A ball bearing in a robot's wrist must not drift toward the gear unit that is bolted on in front of it.

- The bearing, 70 × 90 × 10 mm, sits in a 90 mm bore. Its outer ring's face lies 4 mm below the housing's face.
- The gear unit's flat steel face closes the bore at the housing's face, and must seat there fully.
- A shaft shoulder 76 mm across turns inside this gap at up to 3,150 rpm, together with the bearing's inner ring.
- Thrust is light. Oil is present.
- Make 300 a year.

What fills the gap must touch only the outer ring, which stands still. A plain ring does that: 89.8 mm outside, so it drops into the bore, and 84 mm inside, which leaves 4 mm all round to the turning shoulder.

It is 3.9 mm wide in a gap of 4 mm. The 0.1 mm of play lets the gear unit seat on the housing and not on the ring, but general tolerances of ±0.1 mm on the ring's width and ±0.2 mm on the bore's depth could use it up. So the ring is to be faced to 3.9 +0/−0.05 mm, and the bore, which takes the bearing and the gap, made 14 +0.05/−0 mm deep. A bearing of this size may also be up to 0.15 mm narrower than its 10 mm. The play is then 0.1 to 0.35 mm, and the bearing can't move further than that. A small chamfer on one outer edge helps it into the bore.

With light thrust and no wear, mild steel S235 is enough. The ring is turned from tube and faced to width in soft jaws, because a wall of 2.9 mm would be squeezed out of round by hard ones.

CAD program (CadQuery, mm):

```python
"""Bearing spacer. z = 0 is the housing's face, and z points into the bore: the bearing's outer ring lies at z = 4."""

import cadquery as cq

INPUT_SPACER = 4

result = (
    cq.Workplane("XY", origin=(0, 0, 0.1))
    .circle(44.9)
    .circle(42)
    .extrude(INPUT_SPACER - 0.1)
    .faces(">Z")
    .edges(cq.selectors.RadiusNthSelector(-1))
    .chamfer(0.3)
)
```
